The chest cover of our desktop humanoid hides the battery and comes off by hand, without tools, at every battery change. It must stay on in falls.

Datum: middle of the front plate's top edge, on its front face. The plate is 89.5 mm wide, 58.5 high, 1.2 thick. Behind it a neck part, 23 mm wide, rises 2 mm above the edge; beside that, 30 mm is free backward. A 14 mm round window is centred 18.5 mm down; a servo stands behind it, 4.7 mm behind the datum. The battery's opening leaves a flat bottom edge only from 30.4 to 34.7 mm either side.

The floor plate's top is 59.4 mm down, 3.2 mm under the battery, and it is 1.6 mm thick. Its front edge is 1.7 mm behind the datum. An 8.4 mm slot runs from its front edge into a 15.4 mm wide opening, 5.9 to 10.2 mm behind the datum. Fingers reach it from below.

Battery plug and wires stand 19 mm forward. The arms pass 50 mm from the middle. 1,000 a year.

The cover hooks on at the top, swings down and clicks in at the bottom, so one finger opens it. It is moulded in polycarbonate, which takes knocks and repeated bending.

The shell is 93 mm wide, 61 mm high and 22 mm deep with 1.5 mm walls. That leaves 20.5 mm inside for plug and wires, and 3.5 mm to each arm.

Two hooks run 9 mm back over the plate's top edge, 0.3 mm clear of the neck part on each side, which centres the cover. Barbs drop behind the plate. Once it is down, two lugs under the bottom edge and a rib in the round window stop it rising.

The catch is a tongue, 14 mm wide and 1.4 mm thick, slit free of the lower wall. Its barb must lift 0.8 mm over a length of 14 mm: 1.5 x 1.4 x 0.8 / 14² = 0.9 % strain. A button on it passes through the slot and stands 2.8 mm under the floor plate. Slides form the hooks' catching faces and the barb.

The part in build123d (millimetres):

```python
"""Chest cowl. It hooks over the front frame and swings down; then its lugs under the frame and its keeper in the frame's middle window stop it from rising.

Its tongue rides up on the body base's edge and clicks into its bay. A finger on the button under the base lifts it out, to reach the battery.

The front frame is the brief's front plate, and the body base its floor plate. The origin lies on the front frame's front face, 29 mm below the middle of its top edge; y points up, z forward."""

import math
from build123d import *

SHOULDER_Z = 343
SHOULDER_SERVO_Y = 29.5  # with FACE, half the front frame's width
ANKLE_ROLL_Z, THIGH, SHIN = 23, 65, 65
SERVO_H = 30.5
FACE = SERVO_H / 2
SHEET, STOUT = 1.2, 1.6  # thickness of the front frame and of the body base
DRAFT = 1
LEAST_DRAFT = 0.6
BLEND = 0.5
WEB = 14
YOKE = 26
SUPPORTER_H = 5
ANKLE_Z = ANKLE_ROLL_Z + WEB + YOKE
KNEE_Z = ANKLE_Z + SHIN
HIP_Z = KNEE_Z + THIGH
HIP_ROLL_Z = HIP_Z + YOKE + WEB
HIP_BRACKET_H = 23
PELVIS_Z = HIP_ROLL_Z + HIP_BRACKET_H + SUPPORTER_H
WAIST_Z = PELVIS_Z + SERVO_H + SUPPORTER_H  # the body base's underside, as a height over the ground
BODY_Y = SHOULDER_SERVO_Y + FACE
BODY_BOTTOM, BODY_TOP = 299, 357.5
COWL_Z, COWL_W, COWL_WALL, COWL_R = 328.5, 93, 1.5, 10
HOOK_X, HOOK_L, HOOK_LEAD, LUG_X, BARB = (11.8, 28), 9, 2.5, (30.5, 34.5), 0.8  # the cowl's catches
TONGUE_W, TONGUE_T, TONGUE_SLIT = 14, 1.4, 1.3  # its sprung tongue
TONGUE_ROOT, TONGUE_CATCH, TONGUE_L, TONGUE_NOSE = 8, 6, 9.6, 1.1  # root before the rim; barb and tip behind it; tip over the body base
BUTTON_W, BUTTON_Z, BUTTON_OUT = 7, (-5.2, -2.2), 2.8  # the tongue's button, and how far it stands under the body base
CATCH_PLAY = 0.4
COWL_PLAY = 0.1
KEEPER_L = 4
FRAME_WINDOWS, FRAME_WINDOW_D = [(-20, -2), (0, -4), (20, -2)], 14  # from the shoulders' height
COWL_PROFILE = [(0, 30), (22, 27, 11), (22, -10, 30), (9, -29.5, 12), (0, -31)]  # forward, up, radius
X, Y, Z = Vector(1, 0, 0), Vector(0, 1, 0), Vector(0, 0, 1)
CUT = Mode.SUBTRACT


def lean(height, angle=DRAFT):
    return height * math.tan(math.radians(angle))


def outline(corners, plane=Plane.XY):
    """A sketch through corners (x, y) or (x, y, radius)."""
    spots, legs = [Vector(*c[:2]) for c in corners], []
    for k, (spot, corner) in enumerate(zip(spots, corners)):
        back, on = (spots[k - 1] - spot).normalized(), (spots[(k + 1) % len(spots)] - spot).normalized()
        radius, half = corner[2] if len(corner) > 2 else 0, math.acos(back.dot(on)) / 2
        reach, crown = radius / math.tan(half), radius / math.sin(half) - radius
        legs.append((spot + back * reach, spot + (back + on).normalized() * crown, spot + on * reach))
    with BuildSketch() as sketch:
        with BuildLine():
            for before, leg in zip(legs[-1:] + legs, legs):
                if (leg[0] - before[2]).length > 1e-5:
                    Line(before[2], leg[0])
                if (leg[2] - leg[0]).length > 1e-5:
                    ThreePointArc(*leg)
        make_face()
    return plane * sketch.sketch


def oblong(x0, x1, y0, y1, radius=0, plane=Plane.XY):
    return outline([(x0, y0, radius), (x1, y0, radius), (x1, y1, radius), (x0, y1, radius)], plane)


def level(z):
    return Plane.XY.offset(z)


def pad(sketch, way, taper=0, mode=Mode.ADD, blend=0):
    """Extrudes a sketch along a vector; a taper narrows it on the way, and a blend rounds its far end."""
    with BuildPart() as feature:
        extrude(sketch, amount=way.length, dir=way.normalized())
        if taper:
            ends = feature.faces().filter_by(Axis((0, 0, 0), way))
            draft([face for face in feature.faces() if face not in ends], Plane(sketch.center(), z_dir=way), taper)
        if blend:
            fillet(feature.faces().sort_by(Axis((0, 0, 0), way))[-1].edges(), blend)
    add(feature.part, mode=mode)


ALONG_X = Plane.YZ  # points are (y, z), the normal is +x
ALONG_Y = Plane.ZX  # points are (z, x), the normal is +y
TRAY_Y = WAIST_Z + STOUT - COWL_Z  # the body base's top
HOOK_Y, TONGUE_Y = BODY_TOP + COWL_PLAY - COWL_Z, TRAY_Y + 0.4  # the undersides of the catches
KEEPER_Y = SHOULDER_Z + FRAME_WINDOWS[1][1] + FRAME_WINDOW_D / 2 - COWL_PLAY - COWL_Z


def cowl_body(inset):
    """The chest cowl's form, that much under its skin: z points forward from its rim, y up."""
    (_, top), *nose, (_, bottom) = COWL_PROFILE
    back, half = -COWL_R - 5, COWL_W / 2 - inset
    profile = outline([(top + 2, back), *[(y, z, r) for z, y, r in nose], (bottom - 2.5, back)], ALONG_X.offset(-COWL_W))
    with BuildPart() as body:
        pad(offset(profile, -inset, mode=Mode.PRIVATE) if inset else profile, X * 2 * COWL_W)
        sides = [(-20, -half - lean(20)), (30, -half + lean(30)), (30, half - lean(30)), (-20, half + lean(20))]
        pad(outline(sides, ALONG_Y.offset(-COWL_W)), Y * 2 * COWL_W, mode=Mode.INTERSECT)
        flanks = body.faces().sort_by(Axis.X)
        fillet([edge for face in (flanks[0], flanks[-1]) for edge in face.edges() if edge.center().Z > back + 3], COWL_R - inset)
        split(bisect_by=level(-1 if inset else 0), keep=Keep.TOP)
    return body.part


def barb(y, z):
    """A catch under the height y: a square face at z, and a shallow lead-in behind it."""
    return [(y + 0.5, z), (y - BARB - COWL_PLAY, z), (y - BARB - COWL_PLAY, z - 1), (y + 0.3, z - 3.6), (y + 0.5, z - 3.6)]


def tongue_slit(side):
    """It frees the tongue from the cowl's lower wall."""
    near, far, slope = TONGUE_W / 2, TONGUE_W / 2 + TONGUE_SLIT, lean(TONGUE_ROOT, LEAST_DRAFT)
    return outline([(0, side * near), (TONGUE_ROOT, side * (near + slope), 0.5), (TONGUE_ROOT, side * (far - slope), 0.5), (0, side * far)], ALONG_Y.offset(TRAY_Y - 2))


depth, half, under = COWL_PROFILE[1][0], TONGUE_W / 2, BODY_BOTTOM - COWL_PLAY - COWL_Z
with BuildPart() as ribs:
    pad(oblong(-0.6, 0.6, KEEPER_Y - 3, HOOK_Y + 2), Z * depth, -LEAST_DRAFT)
    for side in (1, -1):
        pad(oblong(side * 11.5, side * 12.5, -22, -8), Z * depth, -LEAST_DRAFT)  # keeps the battery in
        pad(oblong(side * LUG_X[0], side * LUG_X[1], under - 4, under), Z * depth, -DRAFT)
        for y in (-12, 14):  # stops on the front frame
            pad(oblong(side * (BODY_Y - 2.5), side * COWL_W / 2, y - 0.5, y + 0.5), Z * depth, -LEAST_DRAFT)
with BuildPart() as room:
    add(cowl_body(COWL_WALL))
    add(ribs.part, mode=CUT)
with BuildPart() as cowl:
    add(cowl_body(0))
    add(room.part, mode=CUT)
    for side in (1, -1):
        hook = oblong(side * HOOK_X[0], side * HOOK_X[1], HOOK_Y, HOOK_Y + 2.7)
        pad(hook, Z * 6, DRAFT)
        pad(hook, Z * -HOOK_L, DRAFT)
        taper = [(-HOOK_LEAD, side * HOOK_X[0]), (-HOOK_L, side * (HOOK_X[0] + HOOK_LEAD)), (-HOOK_L, side * HOOK_X[0])]
        pad(outline(taper, ALONG_Y.offset(HOOK_Y)), Y * 3, mode=CUT)  # centres the cowl on the neck's frame
        pad(outline(barb(HOOK_Y, -SHEET - CATCH_PLAY), ALONG_X.offset(side * (HOOK_X[1] - 1))), X * -side * 6)
        pad(oblong(side * LUG_X[0], side * LUG_X[1], under - 1.2, under), Z * (0.1 - SHEET))
    pad(oblong(-0.6, 0.6, KEEPER_Y - 3, KEEPER_Y), Z * -KEEPER_L, DRAFT)
    root, top = TONGUE_ROOT - 3, TONGUE_Y + TONGUE_T
    tongue = [(TONGUE_Y, root), (TONGUE_Y, -TONGUE_CATCH), (TRAY_Y - BARB, -TONGUE_CATCH), (TRAY_Y - BARB, -TONGUE_CATCH - 0.6),
              (TRAY_Y + TONGUE_NOSE, -TONGUE_L), (top - lean(root + TONGUE_L, LEAST_DRAFT), -TONGUE_L), (top, root)]
    pad(outline(tongue, ALONG_X.offset(-half)), X * TONGUE_W)
    pad(oblong(-half - 0.5, half + 0.5, TRAY_Y - 2, TONGUE_Y), Z * TONGUE_ROOT, -LEAST_DRAFT, CUT)
    for side in (1, -1):
        pad(tongue_slit(side), Y * 7, mode=CUT)
    pad(oblong(*BUTTON_Z, -BUTTON_W / 2, BUTTON_W / 2, 1, ALONG_Y.offset(TONGUE_Y)), Y * (TRAY_Y - STOUT - BUTTON_OUT - TONGUE_Y), 2 * DRAFT, blend=BLEND)

result = cowl.part
```
